Two of these stand a quadcopter on its skids, one in front and one behind. Datum: the ground, midway between the skids.

Above run two 10 mm rails, axes at x = ±30, 187.5 mm up. The skids are 8 mm tubes, ±0.05 mm, at x = ±147.5, about 6 mm up. They are pushed in and drawn out lengthwise, and nothing else holds them. Screw tips in the hub reach down to 195.8 mm. A battery passes between the legs, its top at 169 mm.

The part must not wander along the rails. For that the hub plate, 202 to 204 mm up, has a slot from x = 9.7 to 26.2, 6.5 mm wide along the rails; moving arms lie on the plate.

A landing on one skid puts 37 N up on one foot. The part has to go on and off by hand, without tools, up to 18 mm long at the rails. Outdoors; 6,000 a year.

One foot's 37 N acts 117.5 mm outside the rail. That is 4.35 N m, which no clip on a single round rail can hold, so both legs and their beam are one moulding on both rails. The far rail is then pulled down with 73 N.

The hooks therefore open sideways, with closed tops and floors. A 2.2 mm leaf springs up beside the left rail and shuts its hook. Pressed 6.1 mm down over 42.6 mm, it strains 1.1%, which PA6-GF30 takes.

The beam is 8.5 mm deep with 3 mm flanges and sees about 37 MPa. The legs fork into two chords with a window between.

Each foot is a sprung collar. Its 7.85 mm seat grips the skid, and the 5.6 mm throat won't let it out sideways. A 4 by 5 mm peg stands in the plate's slot and ends 0.5 mm below the arms.

The mould parts through the 2.4 mm web and needs no slides.

CAD program (CadQuery, mm):

```python
"""Leg arch, drawn as seen from the front: x to the right, y up from the ground, z forward along the rails. Heights such as RAIL_Z run along y. Two legs and the beam between them. It is offered up beside the rails and pushed sideways until its latch springs up."""

import math
import cadquery as cq

SHEET = 2
LOWER_Z = 202  # underside of the hub plate
ARM_Z = LOWER_Z + SHEET
RAIL_D = 10
RAIL_X = 30
RAIL_Z = 187.5
DRAFT = 1
SKID_D = 8
SKID_X = 147.5
ARCH_W = 10
ARCH_WEB = 2.4
ARCH_FLANGE = 3
BOW_CENTRE, BOW_R, LEG_T = (-12, 22), 157.5, 5  # inner edge of each leg; thickness of the shin
KNEE, SHOULDER = (103, 150), (48.5, 192)
SADDLE_Y, SADDLE_X, SADDLE_R = 182, 44.5, 5  # beam under the hooks
CROWN_X, CROWN_R = 31, 60  # where the bow runs into the beam's underside
FORK_X, FORK_ANGLE = 54, 51.5  # the long window between the chords: its top end, and its low end round the bow
KNEE_HOLE, KNEE_HOLE_D = (99.5, 143), 4.5
FOOT_L, FOOT_LIP, FOOT_FLARE = 12, (7, 5.5), 11
FOOT_ROOT = 55  # angle round the skid at which the jaw leaves the leg
JAW, MOUTH_ANGLE = 2.3, 20
ANKLE_POCKET, ANKLE_POCKET_D = (-1, 7.5), 3  # cores the ankle from both faces; its place from the skid's axis
SKID_SEAT, SKID_THROAT = 7.85, 5.6  # drawn as moulded, smaller than the skid, so the fitted jaw presses on it
SKID_Z = SKID_SEAT / 2 + JAW
HOOK_SEAT, HOOK_L = RAIL_D + 0.1, 17  # a slip fit, so that the stiff hooks go on and off by hand
HOOK_BACK, HOOK_TOP, HOOK_FLOOR, HOOK_FLARE = 4.5, 2.5, 3.2, 2.5  # walls behind, over and under the rail; flare of the root
HOOK_LIP, HOOK_LEAD = 3, (0.8, 0.3)  # reach past the rail's axis, and the lead-in
HOOK_RELIEF = 0.5  # the right hook stands so much back, and the left one alone locates the arch
LATCH_T, LATCH_ROOT_R, LATCH_LEAN = 2.2, 1.5, 0.6  # a leaf from the right hook's back that butts the left rail; the draft leaves it 2 thick
LATCH_PLAY, LATCH_BEVEL = 0.8, 0.8  # to the rail, and off the tip's top edge: when a landing bends the beam, the tip dips under the rail's flank and isn't pinched
LATCH_GAP = 0.3
PEG_W = 4
PEG_T = 5
HOOKS_X = (-RAIL_X, RAIL_X - HOOK_RELIEF)
PEG_X = HOOKS_X[1] - (HOOK_SEAT + HOOK_BACK) / 2
OVERLAP = 10  # the right half is drawn so far past the middle, and then cut off there


def both_sides(points):
    """A closed outline from its right half."""
    return [*points, *((-x, y) for x, y in reversed(points) if x)]


def about_x(points):
    """A closed outline from its half at +y."""
    return [*points, *((x, -y) for x, y in reversed(points) if y)]


def polar(radius, angle, centre=(0, 0)):
    return (centre[0] + radius * math.cos(math.radians(angle)), centre[1] + radius * math.sin(math.radians(angle)))


def nearest(face, points):
    return [min(face.Vertices(), key=lambda v: (v.Center() - cq.Vector(x, y, 0)).Length) for x, y in points]


def filled(wire, *fillets):
    """The face within the wire, with fillets given as (radius, corners)."""
    face = cq.Face.makeFromWires(wire)
    for radius, corners in fillets:
        face = face.fillet2D(radius, nearest(face, corners))
    return face


def polygon(points):
    return cq.Wire.makePolygon([cq.Vector(x, y, 0) for x, y in points], close=True)


def drafted(face, width, taper=DRAFT):
    """The face extruded to both sides of the parting plane z = 0, with draft."""
    body = cq.Solid.extrudeLinear(face, cq.Vector(0, 0, width / 2), taper)
    return cq.Workplane(obj=body).mirror("XY", union=True)


def on_bow(radius, x=None, y=None):
    """The point of the right leg's bow at that x, or at that y."""
    cx, cy = BOW_CENTRE
    return (x, cy + math.sqrt(radius ** 2 - (x - cx) ** 2)) if y is None else (cx + math.sqrt(radius ** 2 - (y - cy) ** 2), y)


SHIN_R = BOW_R + LEG_T
TO_KNEE = cq.Vector(*KNEE) - cq.Vector(*BOW_CENTRE)
SHIN_ANGLE = math.degrees(math.atan2(TO_KNEE.y, TO_KNEE.x) - math.acos(SHIN_R / TO_KNEE.Length))
SHIN_TOP = polar(SHIN_R, SHIN_ANGLE, BOW_CENTRE)
CROWN = on_bow(BOW_R, x=CROWN_X)
TOP_CHORD = [SHIN_TOP, KNEE, SHOULDER, (SADDLE_X, SHOULDER[1]), (SADDLE_X, SADDLE_Y)]
CHORD_SLOPE = (KNEE[1] - SHOULDER[1]) / (KNEE[0] - SHOULDER[0])


def under_chord(inset, x):
    """The point at that x, so far inside the line from the shoulder to the knee."""
    return (x, SHOULDER[1] + CHORD_SLOPE * (x - SHOULDER[0]) - inset * math.hypot(1, CHORD_SLOPE))


def between_chords(inset):
    """The right half of what lies between the upper and the lower chord, so far inside the arch's outline. It widens away from the parting plane."""
    left = -2 * OVERLAP
    saddle, peak = (SADDLE_X + inset, SADDLE_Y - inset), under_chord(inset, SADDLE_X + inset)
    upper = filled(
        polygon([(left, 0), (SKID_X, 0), under_chord(inset, SKID_X), peak, saddle, (left, saddle[1])]),
        (SADDLE_R + 1, [saddle]),
        (0.7, [peak]),
    )
    # the shin's inner face meets the bow at the low end, and runs on past the knee
    bow, shin = BOW_R + inset, SHIN_R - inset
    low = polar(bow, SHIN_ANGLE + math.degrees(math.acos(shin / bow)), BOW_CENTRE)
    beyond = polar(shin / math.cos(math.radians(45)), SHIN_ANGLE + 45, BOW_CENTRE)
    lower = filled(
        cq.Workplane("XY")
        .moveTo(left, CROWN[1] + inset)
        .lineTo(*on_bow(bow, y=CROWN[1] + inset))
        .threePointArc(on_bow(bow, x=FORK_X), low)
        .lineTo(*beyond)
        .lineTo(left, beyond[1])
        .close()
        .val(),
        (0.7, [low]),
    )
    return drafted(upper, ARCH_W + 1, -DRAFT).intersect(drafted(lower, ARCH_W + 1, -DRAFT))


def foot_mouth():
    """The room in a foot, opening toward the middle: the seat, the throat with a short land, and the flared mouth."""
    x, y = SKID_THROAT / 2, math.sqrt(SKID_SEAT ** 2 - SKID_THROAT ** 2) / 2 + 0.5
    plane = cq.Plane(origin=(SKID_X, SKID_Z, 0), xDir=(0, 1, 0), normal=(0, 0, 1))
    seat = cq.Workplane(plane).circle(SKID_SEAT / 2).extrude(FOOT_L, both=True)
    throat = (
        cq.Workplane(plane)
        .polyline(both_sides([(x, 0), (x, y), (x + SKID_SEAT * math.tan(math.radians(MOUTH_ANGLE)), y + SKID_SEAT)]))
        .close()
        .extrude(FOOT_L, both=True)
    )
    return seat.union(throat)


def foot_clip():
    """The collar round the right skid: the leg stands on the skid, and the lower jaw is the spring."""
    top = SKID_Z + FOOT_FLARE
    skid = (SKID_X, SKID_Z)
    root, shin = polar(SKID_Z, FOOT_ROOT, skid), on_bow(SHIN_R - 0.3, y=top)
    inside = (1.5 * root[0] - 0.5 * shin[0], 1.5 * root[1] - 0.5 * shin[1])  # the neck's outer edge runs on into the collar
    collar = filled(cq.Wire.makeCircle(SKID_Z, cq.Vector(*skid), cq.Vector(0, 0, 1)))
    neck = filled(polygon([
        skid, inside, shin, on_bow(BOW_R + 0.3, y=top),
        (SKID_X - FOOT_LIP[0], SKID_Z + FOOT_LIP[1] + 1), (SKID_X - FOOT_LIP[0], SKID_Z + FOOT_LIP[1] - 1),
    ]))
    side = (
        cq.Workplane("YZ")
        .polyline(about_x([(-1, FOOT_L), (SKID_Z + FOOT_LIP[1], FOOT_L), (SKID_Z + FOOT_LIP[1], FOOT_L / 2 + 0.5), (top + 1, ARCH_W / 2 - 1)]))
        .close()
        .extrude(2 * SKID_X)
    )
    return drafted(collar, FOOT_L).union(drafted(neck, FOOT_L)).intersect(side)


def rail_hook():
    """A stiff hook round the rail at the origin. Its floor is the beam's upper flange, made wider."""
    seat, (lead_x, lead_y) = HOOK_SEAT / 2, HOOK_LEAD
    back, top, root = -seat - HOOK_BACK, seat + HOOK_TOP, -seat - 1
    base = -seat - HOOK_FLOOR
    block = filled(
        polygon([(HOOK_LIP, base), (HOOK_LIP, top), (back, top), (back, base)]),
        (seat, [(back, top)]),
        (1, [(HOOK_LIP, top), (HOOK_LIP, base)]),
    )
    flare = filled(
        polygon([(back + 1, base), (back + 1, root + HOOK_FLARE + 1), (back - HOOK_FLARE, root), (back - HOOK_FLARE, base)]),
        (1, [(back - HOOK_FLARE, base)]),
    )
    mouth = (
        cq.Workplane("XY")
        .moveTo(0, seat)
        .threePointArc((-seat, 0), (0, -seat))
        .lineTo(HOOK_LIP - lead_x, -seat)
        .lineTo(HOOK_LIP + lead_x, -seat - 2 * lead_y)
        .lineTo(HOOK_LIP + lead_x, seat + 2 * lead_y)
        .lineTo(HOOK_LIP - lead_x, seat)
        .close()
        .extrude(HOOK_L, both=True)
    )
    return drafted(block, HOOK_L).union(drafted(flare, HOOK_L)).cut(mouth)


LATCH_TIP, LATCH_ROOT, LATCH_Z = -RAIL_X + RAIL_D / 2 + LATCH_PLAY, HOOKS_X[1] - HOOK_SEAT / 2 - HOOK_BACK, ARCH_W / 2 + LATCH_GAP


def latch_leaf():
    """It lies in front of the beam, level with the rails' axes. The rail presses it down on the way in, and a finger does to let go."""
    root = LATCH_ROOT + LATCH_LEAN / 2  # inside the hook's back
    half, r = LATCH_T / 2, LATCH_ROOT_R
    bend = r * math.sqrt(0.5)
    leaf = (
        cq.Workplane("XY", origin=(0, RAIL_Z, 0))
        .moveTo(LATCH_TIP, -half)
        .lineTo(root - r, -half)
        .threePointArc((root - r + bend, -half - r + bend), (root, -half - r))
        .lineTo(root, -half - 1.5 * r)
        .lineTo(root + 1, -half - 1.5 * r)
        .lineTo(root + 1, half + 1.5 * r)
        .lineTo(root, half + 1.5 * r)
        .lineTo(root, half + r)
        .threePointArc((root - r + bend, half + r - bend), (root - r, half))
        .lineTo(LATCH_TIP + LATCH_BEVEL, half)
        .lineTo(LATCH_TIP, half - LATCH_BEVEL)
        .close()
        .extrude(HOOK_L / 2, taper=DRAFT)
    )
    gap = (
        cq.Workplane("XZ", origin=(0, RAIL_Z, 0))
        .polyline([(LATCH_TIP - 1, 0), (LATCH_ROOT, 0), (LATCH_ROOT - LATCH_LEAN, LATCH_Z), (LATCH_TIP - 1, LATCH_Z)])
        .close()
        .extrude(RAIL_D, both=True)
    )
    return leaf.cut(gap)


def fork_window():
    """The long window through the web. Its long edges lie within the flanges."""
    inset = ARCH_FLANGE - 0.3
    bow, angle = BOW_R + inset, math.radians(FORK_ANGLE)
    reach = (under_chord(inset, BOW_CENTRE[0])[1] - BOW_CENTRE[1]) / (math.sin(angle) - CHORD_SLOPE * math.cos(angle))
    return (
        cq.Workplane("XY")
        .moveTo(*under_chord(inset, FORK_X))
        .lineTo(*on_bow(bow, x=FORK_X))
        .threePointArc(on_bow(bow, x=FORK_X + 15), polar(bow, FORK_ANGLE, BOW_CENTRE))
        .lineTo(*polar(reach, FORK_ANGLE, BOW_CENTRE))
        .close()
        .extrude(ARCH_W)
        .translate((0, 0, -ARCH_W / 2))
        .edges("|Z")
        .fillet(ARCH_FLANGE + 1)
    )


PEG_TOP = ARM_Z - 0.5

ankle = SKID_Z + SKID_D / 2 + 1
outline = filled(
    cq.Workplane("XY")
    .moveTo(-OVERLAP, CROWN[1])
    .lineTo(*CROWN)
    .threePointArc(on_bow(BOW_R, x=KNEE[0]), on_bow(BOW_R, y=ankle))
    .lineTo(*on_bow(SHIN_R, y=ankle))
    .threePointArc(on_bow(SHIN_R, y=SHIN_TOP[1] / 2), SHIN_TOP)
    .lineTo(*TOP_CHORD[1])
    .lineTo(*TOP_CHORD[2])
    .lineTo(*TOP_CHORD[3])
    .lineTo(*TOP_CHORD[4])
    .lineTo(-OVERLAP, SADDLE_Y)
    .close()
    .val(),
    (2 * ARCH_FLANGE, TOP_CHORD[1:3]),
    (1, TOP_CHORD[3:4]),
    (SADDLE_R, TOP_CHORD[4:]),
    (CROWN_R, [CROWN]),
)
web = (
    cq.Workplane("XY", origin=(0, 0, -ARCH_WEB / 2))
    .rect(4 * BOW_R, 4 * BOW_R)
    .pushPoints([KNEE_HOLE])
    .circle(KNEE_HOLE_D / 2)
    .extrude(ARCH_WEB)
    .cut(fork_window())
)
hollow = between_chords(ARCH_FLANGE).cut(web)
pocket = (
    cq.Workplane("XY", origin=(SKID_X + ANKLE_POCKET[0], SKID_Z + ANKLE_POCKET[1], ARCH_WEB / 2))
    .circle(ANKLE_POCKET_D / 2)
    .extrude(FOOT_L / 2, taper=-DRAFT)
)
peg = filled(polygon([
    (PEG_X - PEG_W / 2, RAIL_Z), (PEG_X + PEG_W / 2, RAIL_Z),
    (PEG_X + PEG_W / 2, PEG_TOP - 0.5), (PEG_X + PEG_W / 2 - 0.5, PEG_TOP),
    (PEG_X - PEG_W / 2 + 0.5, PEG_TOP), (PEG_X - PEG_W / 2, PEG_TOP - 0.5),
]))

right_half = cq.Workplane("XY").box(2 * BOW_R, 4 * BOW_R, 4 * FOOT_L, centered=(False, True, True))
arch = (
    drafted(outline, ARCH_W)
    .cut(hollow)
    .union(foot_clip())
    .cut(foot_mouth())
    .cut(pocket)
    .cut(pocket.mirror("XY"))
    .intersect(right_half)
    .mirror("YZ", union=True)
)
hook = rail_hook()
for x in HOOKS_X:
    arch = arch.union(hook.translate((x, RAIL_Z, 0)))
arch = arch.union(latch_leaf()).union(drafted(peg, PEG_T))

result = arch
```
